A crawler's camera and ring lamp hang from its lifting beam. This part joins them. Datum: the beam tongue's top face and front end, on its centre plane.

- Tongue: 46 mm wide, 213 long back to a cover, from which two cable glands stand out 6 mm, 15 apart. Their leads run forward in a groove along the tongue's top, 21 wide and 5.2 deep.
- Lift arms beside the tongue reach up to 7.5 below its top.
- Camera barrel: 50 diameter, axis 24.7 below, from 1.5 to 110 ahead, with M4 threads on top at 33 and 91.
- Its elbow plug, 11.5 ahead, rises 11.8 above the datum; its lead runs back.
- A turning fork starts 101 ahead.
- Lamp holder: foot 17 above, M3 screws at ±16.5, 14 ahead; lead hole 12 wide, 1 behind and 4.5 right.
- Accessory cross pin: 9 mm, 120 behind, 7 above.
- Load: 3 kg, centred 150 ahead, with 3 g knocks.
- Sewage; 40 a year.

Camera, lamp and beam all locate on this part, so I mill it from one aluminium block, mostly from below, and anodise it.

An inverted channel, 46.1 mm wide, sits over the tongue. Its 5.45 mm skirts reach 6.7 mm down and so pass 0.8 above the arms. Three M2.5 screws a side go through them into the tongue. A 3 g knock of 88 N tips the bracket over the tongue's front end; the two rear pairs, about 184 mm back, hold it down with 88 × 150 / 184 = 72 N.

In front, a 50 mm saddle seats the barrel, held by two sunk M4 screws. The nose ends 4 mm short of the fork.

A pocket under a 3 mm roof holds the plug and slack cable. It is 38 mm wide, but only 23 at the front, which leaves 3.5 mm of metal beside the lamp holder's threads. The rear is notched 29 mm wide round the glands.

The part in OpenSCAD (millimetres):

```openscad
// Camera bracket.
//
// x runs to the left, -y is ahead and z is up; the origin is the beam's rear pivot, 392 behind and 15 below the brief's datum.

$fn = 96;
eps = 0.01;

BEAM_HALF = 28.5;
TONGUE_HALF = 23;
TONGUE_TOP = 15;
TONGUE_FRONT = -392;
COVER_FRONT = -179;
BRACKET_BOTTOM = 8.3;
BRACKET_TAIL_TOP = 16.5;
BRACKET_TOP = 32;
BRACKET_FRONT = -489;
BRACKET_SCREWS = [for (y = [-189, -227, -370]) [y, 11.8]];
GLAND_BAY_HALF = 14.5;
GLAND_BAY_FRONT = -192;
CAMERA_Y = -593;  // from the beam's rear pivot
CAMERA_Z = -9.7;
TAIL_R = 25;
TAIL_FRONT = 91;
TAIL_SCREWS = [19, 77];
RING_BACK = 163;
HOLDER_SCREW_X = 16.5;
HOLDER_SCREW_Y = 24;
HOLDER_WIRE = [-4.5, 39];
HOLDER_WIRE_D = 12;
PITCH = [[1.6, 0.35], [2, 0.4], [2.5, 0.45], [3, 0.5], [4, 0.7], [5, 0.8], [6, 1], [8, 1.25]];
CLEARANCE = [[1.6, 1.8], [2, 2.4], [2.5, 2.9], [3, 3.4], [4, 4.5], [5, 5.5], [6, 6.6], [8, 9]];
CAP_HEAD = [[1.6, 3], [2, 3.8], [2.5, 4.5], [3, 5.5], [4, 7], [5, 8.5], [6, 10], [8, 13]];
REAR = [-90, 0, 0];
DOWN = [180, 0, 0];
SIDES = [1, -1];

rear = COVER_FRONT - 1.5;
holder = CAMERA_Y + RING_BACK;

function unit(v) = v / norm(v);

// The points of corner p, rounded by r, between its neighbours a and b.
function corner(a, p, b, r) =
    r == 0 ? [p] :
    let (
        u = unit(a - p),
        v = unit(b - p),
        angle = acos(u * v),
        centre = p + unit(u + v) * r / sin(angle / 2),
        start = p + u * r / tan(angle / 2) - centre,
        from = atan2(start.y, start.x),
        sweep = (180 - angle) * sign(cross(-u, v)),
        n = ceil($fn * abs(sweep) / 360)
    )
    [for (i = [0 : n]) centre + r * [cos(from + sweep * i / n), sin(from + sweep * i / n)]];

// Half an outline, closed by its mirror image about u = 0.
function mirrored(points) =
    concat(points, [for (i = [len(points) - 1 : -1 : 0]) [-points[i].x, points[i].y, points[i][2]]]);

// A closed shape through [u, v, corner radius].
module outline(points) {
    n = len(points);
    flat = [for (p = points) [p.x, p.y]];
    polygon([
        for (i = [0 : n - 1])
            each corner(flat[(i + n - 1) % n], flat[i], flat[(i + 1) % n], points[i][2])
    ]);
}

// A pocket over three spans, its upright edges rounded.
module slab(x, y, z, r) {
    translate([x[0], y[0], z[0]])
        linear_extrude(z[1] - z[0])
            offset(r) offset(delta = -r)
                square([x[1] - x[0], y[1] - y[0]]);
}

module plain(d, depth) {
    translate([0, 0, -eps]) cylinder(d = d, h = depth + eps);
}

// A blind thread, drilled two pitches deeper.
module tapped(d, depth) {
    pitch = lookup(d, PITCH);
    plain(d, depth);
    plain(d - pitch, depth + 2 * pitch);
}

module counterbored(d, sunk, depth) {
    plain(lookup(d, CAP_HEAD) + 0.5, sunk);
    plain(lookup(d, CLEARANCE), depth);
}

module countersunk(d, depth) {
    clearance = lookup(d, CLEARANCE);
    plain(clearance, depth);
    translate([0, 0, -eps])
        cylinder(d1 = 2.24 * d + 2 * eps, d2 = clearance, h = (2.24 * d - clearance) / 2 + eps);
}

module body() {
    side = [
        [BRACKET_FRONT, BRACKET_BOTTOM, 0],
        [rear, BRACKET_BOTTOM, 0],
        [rear, BRACKET_TAIL_TOP, 0],
        [-198, BRACKET_TAIL_TOP, 10],
        [-243, BRACKET_TOP, 10],
        [BRACKET_FRONT, BRACKET_TOP, 0]
    ];
    plan = mirrored([
        [14, BRACKET_FRONT, 3],
        [14, -468, 9],
        [BEAM_HALF, -448, 5],
        [BEAM_HALF, rear, 0]
    ]);
    intersection() {
        translate([-BEAM_HALF - eps, 0, 0])
            rotate([90, 0, 90])
                linear_extrude(2 * (BEAM_HALF + eps)) outline(side);
        linear_extrude(BRACKET_TOP + eps) outline(plan);
    }
}

difference() {
    body();

    slab([-TONGUE_HALF - 0.05, TONGUE_HALF + 0.05], [TONGUE_FRONT - 1, rear + 6], [0, TONGUE_TOP], 4.2);

    // saddle of the camera
    translate([0, BRACKET_FRONT, CAMERA_Z])
        rotate(REAR) plain(2 * TAIL_R, TONGUE_FRONT + 6 - BRACKET_FRONT, $fn = 192);

    slab([-GLAND_BAY_HALF, GLAND_BAY_HALF], [GLAND_BAY_FRONT, rear + 6], [0, BRACKET_TOP], 4.2);

    // room for the camera's plug and the leads' slack
    linear_extrude(BRACKET_TOP - 3)
        outline(mirrored([[11.5, -417, 4.2], [11.5, -388, 1], [19, -388, 4.2], [19, -282, 4.2]]));

    for (y = TAIL_SCREWS)
        translate([0, CAMERA_Y + TAIL_FRONT + y, BRACKET_TOP])
            rotate(DOWN) counterbored(4, 6, 20);

    for (s = SIDES)
        translate([s * HOLDER_SCREW_X, holder + HOLDER_SCREW_Y, BRACKET_TOP])
            rotate(DOWN) tapped(3, 7.5);

    translate([HOLDER_WIRE.x, holder + HOLDER_WIRE.y, BRACKET_TOP])
        rotate(DOWN) plain(HOLDER_WIRE_D, 4);

    // for an attachment's cross pin; the crawler is lowered by its chassis, on the towing eye
    translate([BEAM_HALF, -272, 22])
        rotate([0, -90, 0]) plain(9, 2 * BEAM_HALF + eps);

    for (s = SIDES) {
        for (p = BRACKET_SCREWS)
            translate([s * BEAM_HALF, p[0], p[1]])
                rotate([0, -90 * s, 0]) countersunk(2.5, 6);
        translate([s * BEAM_HALF, -218, 16.5])
            rotate([0, -90 * s, 0]) plain(4, 3);
    }
}
```
